- Where two coils of different phases share a slot, this part keeps them apart, in the iron and where they leave it.
- Datum: shaft axis for radii; the middle of the 55 mm iron for lengths.
- Gap between the coils: 3.2 mm wide and parallel, from a wedge at radius 49.3 to the slot's lined bottom at radius 67.
- Coil heads: they start to curve away from each other 3.5 mm beyond the iron, at a radius of about 10 mm on their outer turns.
- A circuit board lies 15 mm beyond the rear end of the iron.
- In one slot, a temperature sensor of 2.7 mm diameter must lie between the coils, insulated from both.
- Slid in lengthwise after winding, then soaked in resin.
- 600 V DC supply, up to 135 °C.
- Twelve a motor, 144,000 a year.

A solid strip would fill the gap but leave no place for the sensor. A film folded once into a U does both: its two legs lie against the two coils, and the 2.7 mm between them takes the sensor, with film on either side.

The film is 0.25 mm PET faced with aramid, cut on a steel-rule die and folded warm over a blade. The fold is a full half-round, 3.2 mm across, and stands on the wedge. The legs reach out to radius 66.4, level with the outermost turns and just short of the slot's bottom.

The length is 75 mm, 10 mm beyond the iron at each end. By there the outer turns of each coil have curved away by about 2.4 mm, and the gap itself is wide enough. The rear end stays 5 mm clear of the circuit board.

The part in FreeCAD (millimetres):

```python
"""Phase separator. Film folded once; it stands on the wedge of the slot about +X and springs against both coils.

The shaft's axis is z; z = 0 is the film's front end, 37.5 mm before the middle of the iron.
"""

import FreeCAD as App
import Part
from FreeCAD import Vector

STACK_X = 36
SHIELD_X = 96
STACK_L = SHIELD_X - STACK_X
END_PLATE_T = 2.5
IRON_L = STACK_L - 2 * END_PLATE_T
TIP_R = 48.5
LINER_T = 0.25
FILM_PLAY = 0.03  # liners, wedges and separators slide in with it; the resin fills it
LINER_IN = FILM_PLAY + LINER_T
WEDGE_T = 0.5
WEDGE_FROM = TIP_R + LINER_IN + FILM_PLAY
SEPARATOR_FROM, SEPARATOR_TO, SEPARATOR_L = WEDGE_FROM + WEDGE_T + FILM_PLAY, 66.4, IRON_L + 20
COIL_GAP = 3.2

r = COIL_GAP / 2
inner_r = r - LINER_T
fold_x = SEPARATOR_FROM + r

outer_top = Vector(SEPARATOR_TO, r, 0)
outer_bottom = Vector(SEPARATOR_TO, -r, 0)
inner_top = Vector(SEPARATOR_TO, inner_r, 0)
inner_bottom = Vector(SEPARATOR_TO, -inner_r, 0)
outer_fold = [Vector(fold_x, r, 0), Vector(fold_x - r, 0, 0), Vector(fold_x, -r, 0)]
inner_fold = [Vector(fold_x, -inner_r, 0), Vector(fold_x - inner_r, 0, 0), Vector(fold_x, inner_r, 0)]

profile = Part.Wire([
    Part.LineSegment(outer_top, outer_fold[0]).toShape(),
    Part.Arc(*outer_fold).toShape(),
    Part.LineSegment(outer_fold[2], outer_bottom).toShape(),
    Part.LineSegment(outer_bottom, inner_bottom).toShape(),
    Part.LineSegment(inner_bottom, inner_fold[0]).toShape(),
    Part.Arc(*inner_fold).toShape(),
    Part.LineSegment(inner_fold[2], inner_top).toShape(),
    Part.LineSegment(inner_top, outer_top).toShape(),
])
separator = Part.Face(profile).extrude(Vector(0, 0, SEPARATOR_L))

result = separator
Part.show(result)
```
